In an enclosed pipetting workstation, a tool head travels under a moving bridge. A cable chain beside the bridge feeds it, and we need the support for the chain's fixed end and lower run.

Datum: x = 0 on the bridge's side face, z = 0 at its underside, y = 0 at the chain's fixed mouth, with +y the way the chain runs, to the left as you face that side.

- The bridge is a solid aluminium bar, 29 mm high; its side is free here.
- The chain is 24 mm wide, centred on x = 18. Its end bracket lies from y = 0 to 20 and has two 3.5 mm holes, 14 mm apart, at y = 10.
- The lower run lies flat as far as y = 176.
- Chain and puller stand 76 mm above their support. The roof is at z = 70.5.
- The head's plate passes below at z = -16, and its bracket passes at x = 35.
- Wires need strain relief behind the mouth.
- The chain weighs 55 g without wires.
- 200 a year.

The roof decides the shape. A sheet laid level with the bridge's underside would put the chain's puller at 1.5 + 76 = 77.5 mm, 7 mm too high. So the tray hangs from the bridge's side as an L, with its upper face at z = -11.5. That leaves 6 mm under the roof and 3 mm over the head's plate.

At 200 a year, 1.5 mm aluminium, laser-cut and bent once, needs no tooling and is ample for a 55 g chain. Two M4 screws, 130 mm apart, hold the upright.

The floor ends at x = 33, 3 mm outside the chain and 2 mm short of the passing bracket. It runs to y = 185, so the lower run never hangs over its end. Behind the mouth it continues for 22 mm, where two 3.4 mm holes take a cable tie.

The chain's holes are 4.2 mm, for press-in M3 nuts: with the head in place, no spanner gets into the 3 mm gap. The nuts fill half of that gap, and M3 x 6 screws, through the 2.5 mm floor of the chain's bracket, end 1 mm above the head's plate; 8 mm screws would hit it.

The part in CadQuery (millimetres):

```python
"""Y tray.

x = 0 is the bridge's middle, so its side face is at x = 20; its underside is at z = 704.
The chain's fixed mouth is at y = -70, and the chain runs toward -y, against the brief's y.
"""

import cadquery as cq

SHEET = 1.5
BEAM_W, BEAM_H = 40, 30
SHOE_Z = 698
SHOE_T = 6
BRIDGE_Z = SHOE_Z + SHOE_T
BRIDGE_MID = BRIDGE_Z + BEAM_H / 2
TRAY_HOLES = 14
Y_CHAIN_U, Y_CHAIN_Y, Y_CHAIN_Z = 38, -70, 692.5
CLEARANCE = {3: 3.4, 4: 4.5, 5: 5.5, 6: 6.6}

start, end = -255, Y_CHAIN_Y + 22
u, z = BEAM_W / 2, Y_CHAIN_Z - SHEET  # outer corner of the bend

tray = (
    cq.Workplane("XZ", origin=(0, start, 0))
    .polyline([
        (u, 730),
        (u, z),
        (Y_CHAIN_U + 15, z),
        (Y_CHAIN_U + 15, z + SHEET),
        (u + SHEET, z + SHEET),
        (u + SHEET, 730),
    ])
    .close()
    .extrude(start - end)
)
middle = (start + end) / 2
tray = tray.edges("|Y").edges(cq.selectors.NearestToPointSelector((u, middle, z))).fillet(2 * SHEET)
tray = tray.edges("|Y").edges(cq.selectors.NearestToPointSelector((u + SHEET, middle, z + SHEET))).fillet(SHEET)

beam_holes = (
    cq.Workplane("YZ", origin=(u, 0, 0))
    .pushPoints([(-190, BRIDGE_MID), (-60, BRIDGE_MID)])
    .circle(CLEARANCE[4] / 2)
    .extrude(SHEET)
)
chain_holes = (
    cq.Workplane("XY", origin=(Y_CHAIN_U, Y_CHAIN_Y - 10, z))
    .pushPoints([(-TRAY_HOLES / 2, 0), (TRAY_HOLES / 2, 0)])
    .circle(4.2 / 2)
    .extrude(SHEET)
)
tie_holes = (  # cable tie
    cq.Workplane("XY", origin=(Y_CHAIN_U, Y_CHAIN_Y + 14, z))
    .pushPoints([(-5, 0), (5, 0)])
    .circle(3.4 / 2)
    .extrude(SHEET)
)

result = tray.cut(beam_holes).cut(chain_holes).cut(tie_holes)
```
